Background: a short toothed belt runs inside the elbow of a robot arm. After assembly and at each service a fitter presses on it with a finger to judge its tension, through a round hole in the housing wall. The hole needs a lid.

- Hole 47 mm across, in a flat cast wall 8 mm thick.
- Two M4 threads, 31 mm above and below the hole's centre, for button-head screws.
- IP40: a 1 mm wire must not get in.
- No load but the odd knock. The elbow swings close to loose cables, so no sharp corners.
- It is opened about once a year.
- 400 a year, at the lowest cost that does the job.

Two screws and a flat wall call for a flat piece of sheet. At 56 mm wide it laps the hole by 4.5 mm on each side, enough to keep a 1 mm wire out without a gasket. At 76 mm long it reaches 7 mm past each screw.

Steel 1.5 mm thick stays flat between screws 62 mm apart and shrugs off a knock. DC01 is the cheapest sheet for it.

The corners are rounded to 20 mm. That leaves nothing to catch a cable or a sleeve, and the lid still covers the whole hole.

Outline and two 4.5 mm holes are one laser cut, with no bending and no threads. Tumbling removes the burr, and powder coat keeps rust away.

CAD program (build123d, mm):

```python
"""Inspection plate."""

import math
from typing import NamedTuple
from build123d import *

class Holes(NamedTuple):
    """Like holes in a face. A thread or a reamed hole is `depth` long; `head` and `sunk` give a counterbore."""
    face: Plane
    at: list
    d: float
    depth: float
    kind: str = "drilled"
    through: bool = True
    head: float = 0
    sunk: float = 0


class Bore(NamedTuple):
    """A round recess under the origin of a face. One that fits is H7 and has a lead-in."""
    face: Plane
    d: float
    depth: float
    fit: bool = False


def top(z, x=0, y=0):
    return Plane((x, y, z), (1, 0, 0), (0, 0, 1))


def far(y, x=0, z=0):
    return Plane((x, y, z), (1, 0, 0), (0, 1, 0))


def polar(r, degrees):
    return r * math.cos(math.radians(degrees)), r * math.sin(math.radians(degrees))


def circle_of(d, count, start=0):
    return [polar(d / 2, start + 360 * k / count) for k in range(count)]


PITCH = {3: 0.5, 4: 0.7, 5: 0.8, 6: 1.0, 8: 1.25, 12: 1.75}
CLEAR = {3: 3.4, 4: 4.5, 5: 5.5, 6: 6.6, 8: 9, 12: 13.5}
ELBOW_HALF = 59
ELBOW_WALL = 8
ELBOW_BELT_HOLE, BELT_PLATE = Bore(far(ELBOW_HALF, -28, 110), 47, ELBOW_WALL + 1), (56, 76, 1.5)  # faces the span of the J4 belt
ELBOW_BELT_PLATE_HOLES = Holes(ELBOW_BELT_HOLE.face, circle_of(62, 2, 90), 4, ELBOW_WALL, "tapped")


def outline(points):
    """A closed sketch. A third number rounds that corner, or chamfers it if it is negative."""
    with BuildSketch() as sketch:
        with BuildLine():
            Polyline([p[:2] for p in points], close=True)
        make_face()
        for x, y, size in (p for p in points if len(p) > 2):
            corner = sketch.vertices().sort_by_distance((x, y, 0))[0]
            fillet(corner, size) if size > 0 else chamfer(corner, -size)
    face = sketch.face()
    return face if face.normal_at().Z > 0 else -face


def oblong(x0, x1, y0, y1, r=0):
    return outline([(x, y, r) if r else (x, y) for x, y in ((x0, y0), (x1, y0), (x1, y1), (x0, y1))])


def panel(w, h, r=0):
    return oblong(-w / 2, w / 2, -h / 2, h / 2, r)


def prism(face, shape, height, draft=0, mode=Mode.ADD):
    """The shape, drawn on a face and raised from it; a negative height sinks it."""
    placed = face * shape
    return extrude(placed if height > 0 else -placed, abs(height), taper=draft, mode=mode)


def turned(profile, face=Plane.XY, mode=Mode.ADD):
    """A profile of (radius, z), revolved about the normal of a face."""
    return revolve(face.location * (Plane.XZ * outline(profile)), Axis(face.origin, face.z_dir), mode=mode)


def core_hole(holes):
    """Diameter and depth of the drilling."""
    if holes.kind == "tapped":
        return round(holes.d - PITCH[holes.d] + 0.01, 1), holes.depth + (0 if holes.through else 3 * PITCH[holes.d])
    if holes.kind == "reamed":
        return round(holes.d - 0.2, 1), holes.depth + 1
    return holes.d, holes.depth


def drill(*patterns):
    for holes in patterns:
        d, depth = core_hole(holes)
        profile = [(0, 0), (holes.head / 2, 0), (holes.head / 2, -holes.sunk), (holes.d / 2, -holes.sunk)] if holes.head else [(0, 0), (holes.d / 2, 0)]
        profile += [(holes.d / 2, -holes.depth)]
        profile += [(0, -holes.depth)] if holes.through else [(d / 2, -holes.depth), (d / 2, -depth), (0, -depth - d / 2 * math.tan(math.radians(20)))]
        with BuildPart(mode=Mode.PRIVATE) as hole:
            turned(list(dict.fromkeys(profile)))
        with Locations(*spots(holes)):
            add(hole.part, mode=Mode.SUBTRACT)


def spots(holes, lift=0):
    return [holes.face.location * Pos(x, y, lift) for x, y in holes.at]


w, h, t = BELT_PLATE
with BuildPart() as plate:
    prism(Plane.XY, panel(w, h, 20), t)
    drill(Holes(top(t), ELBOW_BELT_PLATE_HOLES.at, CLEAR[4], t))

result = plate.part
```
